- Upper cover of a shop robot's body, over its electronics. A technician lifts it straight up.
- Datum: the body's centre and the floor; y points forward.
- The cover below ends at 654 mm and is 226 mm to each side.
- On the left stands a D-shaped tower, 286 mm wide and centred at y = -20. Its back lies 104 mm left of the centre.
- A rear cover meets it at y = -163. The roof must run on over that cover, to y = -226 and 180 mm to each side.
- Equipment inside reaches 883 mm.
- A lit screen, 194.4 x 124.4 mm with 13.2 mm corners, sits in front at 833 mm.
- A camera below the screen needs the front edge raised to 699 mm in the middle.
- An air outlet on the right, from y = -110 to 180, needs 24 mm above the lower edge.
- Flame-retardant; 170 a year.

A shell this large would need a very costly injection mould for 170 a year. I vacuum form it upright from flame-retardant ABS, 3 mm thick, and rout it from three sides.

Its sides lean in by 4 degrees and its front by 16, so it leaves the form easily and lifts clear of what is inside. The crowned roof peaks at 977 mm and falls toward the rear, with a 38 mm radius along its edge.

Roof and front are one forming. The roof runs on as a lid over the rear cover, with 50 mm corners, so no seam crosses the top beside the tower, where most spills land. That doesn't make it watertight: the 1 mm gap round the tower is open through the roof, and the roof falls toward the lid's rear seam, so even a small spill can run in on the electronics. After one, switch the robot off, lift the hood and dry what lies under it before it runs again.

The screen's opening is 196 x 126 mm, 0.8 mm larger all round, for the spread of a formed shell. Two arcs are routed out of the lower edge: one rises 43 mm for the camera, the other 24 mm over the air outlet. The tower's cut-out keeps 1 mm clear, so that the hood slides up past it.

The part in CadQuery (millimetres):

```python
"""Hood."""

import math
import cadquery as cq

WALL = 3  # formed ABS
SEAM = 1
SPLIT_Y = -163  # seam between front and rear covers
SIDE_CROWN, REAR_CROWN, HOOD_CROWN = 2.5, 4, 21  # degrees at which each crowned side ends
HOOD = ((656, 226, 287, -247, 30, 88), (1008, 202, 189, -250, 52, 72))
ROOF_Y, ROOF_Z, ROOF_R, ROOF_R_ACROSS, ROOF_EDGE_R = 140, 977, 1080, 2000, 38
LID_HALF, LID_REAR, LID_R = 180, -226, 50
BROW_HALF = 222
NOTCH = ((-42, 656), (42, 656), (30, 699), (-30, 699))
EYEBROW_Y, EYEBROW_RISE = (-110, 180), 24
SCREEN = (833, 196, 126, 14)  # centre z, width, height, corner radius
TOWER_Y, TOWER_EDGE_X, TOWER_BACK_X, TOWER_HALF = -20, -280, -104, 143
TOWER_DRAFT, TOWER_CROWN, TOWER_CORNER_R, TOWER_BACK_R = 3, 9, 55, 400


def sin(a):
    return math.sin(math.radians(a))


def cos(a):
    return math.cos(math.radians(a))


def tan(a):
    return math.tan(math.radians(a))


def outline(corners, z=0):
    """A closed wire at height z through corners (x, y) or (x, y, radius)."""
    points, ends = [cq.Vector(c[0], c[1]) for c in corners], []
    for k, c in enumerate(corners):
        p = points[k]
        a, b = (points[k - 1] - p).normalized(), (points[(k + 1) % len(points)] - p).normalized()
        r, half = (c[2] if len(c) > 2 else 0), math.degrees(a.getAngle(b)) / 2
        ends.append((p + a * (r / tan(half)), p + (a + b).normalized() * (r / sin(half) - r), p + b * (r / tan(half))) if r else (p, None, p))
    wire = cq.Workplane("XY", origin=(0, 0, z)).moveTo(ends[-1][2].x, ends[-1][2].y)
    for k, (start, mid, end) in enumerate(ends):
        if (start - ends[k - 1][2]).Length > 1e-5:
            wire = wire.lineTo(start.x, start.y)
        if mid is not None:
            wire = wire.threePointArc((mid.x, mid.y), (end.x, end.y))
    return wire.close()


def plan_at(rows, z):
    f = (z - rows[0][0]) / (rows[1][0] - rows[0][0])
    return [a + (b - a) * f for a, b in zip(*rows)][1:]


def plan_corners(rows, z, inset=0):
    """Eight tangent arcs, anticlockwise from the middle of the left side: four crowned sides and four corners."""
    half, front, rear, rf, rr = plan_at(rows, z)
    slant = math.hypot(1, (rows[1][2] - rows[0][2]) / (rows[1][0] - rows[0][0]))
    half, ends = half - inset, []
    for reach, r, a in ((front - inset * slant, rf - inset, HOOD_CROWN), (-rear - inset, rr - inset, REAR_CROWN)):
        x = half - r * cos(SIDE_CROWN) + r * sin(a)
        y, leg = reach - x * tan(a / 2), r * tan((90 - a - SIDE_CROWN) / 2)
        ends.append(((0, y + x * tan(a), x / sin(a)), (x + leg * cos(a), y - leg * sin(a), r), y - r * cos(a) + r * sin(SIDE_CROWN)))
    (nose, (fx, fy, fr), y1), (tail, (bx, by, br), y0) = ends
    side = (half + (y1 + y0) / 2 * tan(SIDE_CROWN), (y1 - y0) / 2, (y1 + y0) / 2 / sin(SIDE_CROWN))
    return [(-side[0], *side[1:]), (-bx, -by, br), (0, -tail[1], tail[2]), (bx, -by, br), side, (fx, fy, fr), nose, (-fx, fy, fr)]


def lofted(rows, inset, z0, z1):
    wires = [outline(plan_corners(rows, z, inset), z).val() for z in (z0, z1)]
    return cq.Workplane(obj=cq.Solid.makeLoft(wires, True))


def window(size, y0, y1):
    """A rounded opening (centre z, width, height, radius) that runs along y."""
    z, w, h, r = size
    return (
        cq.Workplane("XZ", origin=(0, max(y0, y1), z))
        .rect(w, h)
        .extrude(abs(y1 - y0))
        .edges("|Y")
        .fillet(r)
    )


def hood_form(inset=0, below=0):
    r, spindle_z = ROOF_R - inset, ROOF_Z - ROOF_R_ACROSS

    def roof_z(y):
        return ROOF_Z - ROOF_R + math.sqrt(r**2 - (y - ROOF_Y) ** 2)

    roof = (
        cq.Workplane("YZ")
        .moveTo(-400, ROOF_Z - 500)
        .lineTo(400, ROOF_Z - 500)
        .lineTo(400, roof_z(400))
        .threePointArc((ROOF_Y, roof_z(ROOF_Y)), (-400, roof_z(-400)))
        .close()
        .revolve(24, (0, spindle_z, 0), (1, spindle_z, 0))
        .rotate((0, 0, spindle_z), (0, 1, spindle_z), -12)
    )
    return (
        lofted(HOOD, inset, HOOD[0][0] - below, HOOD[1][0])
        .intersect(roof)
        .faces(">Z")
        .edges()
        .fillet(ROOF_EDGE_R - inset)
    )


def tower_u(x, inset=0):
    return TOWER_HALF - inset / cos(TOWER_DRAFT) - (x - TOWER_EDGE_X) * tan(TOWER_DRAFT)


def tower_corners(inset=0, past=0):
    """The tower's D-shaped section, from the rear edge of the scanning face round to the front edge."""
    edge = TOWER_EDGE_X - past
    apex = TOWER_BACK_X - TOWER_BACK_R + (TOWER_BACK_R - inset) / cos(TOWER_CROWN)
    u = tower_u(apex, inset) / (1 - tan(TOWER_CROWN) * tan(TOWER_DRAFT))
    x, r = apex - u * tan(TOWER_CROWN), TOWER_CORNER_R - inset
    return [(edge, TOWER_Y - tower_u(edge, inset)), (x, TOWER_Y - u, r), (apex, TOWER_Y, TOWER_BACK_R - inset), (x, TOWER_Y + u, r), (edge, TOWER_Y + tower_u(edge, inset))]


FAR = 2100
AHEAD = SPLIT_Y + SEAM / 2


def tower_way():
    """The room that the body covers leave for the tower."""
    beside = outline([(-320, -320), (-LID_HALF, -320), (-LID_HALF, TOWER_Y), (-320, TOWER_Y)]).extrude(FAR)
    return outline(tower_corners(-SEAM, 20)).extrude(FAR).union(beside)


def bow(a, b, z, rise):
    """Three points of an arc over a cover's edge."""
    return (a, z), ((a + b) / 2, z + rise), (b, z)


def segment(plane, points):
    start, mid, end = points
    return (
        plane.moveTo(*start)
        .threePointArc(mid, end)
        .lineTo(mid[0], 2 * start[1] - mid[1])
        .close()
    )


BROW = bow(-BROW_HALF, BROW_HALF, HOOD[0][0], NOTCH[2][1] - HOOD[0][0])
EYEBROW = bow(*EYEBROW_Y, HOOD[0][0], EYEBROW_RISE)  # over the air outlet

# The roof runs on over the rear hood as a lid: this is its edge, and the seam to the right side.
HOOD_EDGE = [(-LID_HALF, LID_REAR, LID_R), (LID_HALF, LID_REAR, LID_R), (LID_HALF, AHEAD, 11), (260, AHEAD)]

cover = outline([(-300, AHEAD), (-LID_HALF, AHEAD), *HOOD_EDGE, (260, 320), (-300, 320)]).extrude(FAR)

hood = (
    hood_form()
    .cut(hood_form(WALL, 5))
    .intersect(cover)
    .cut(tower_way())
    .cut(window(SCREEN, 150, 320))
    .cut(segment(cq.Workplane("XZ", origin=(0, 300, 0)), BROW).extrude(100))
    .cut(segment(cq.Workplane("YZ", origin=(200, 0, 0)), EYEBROW).extrude(60))
)

result = hood
```
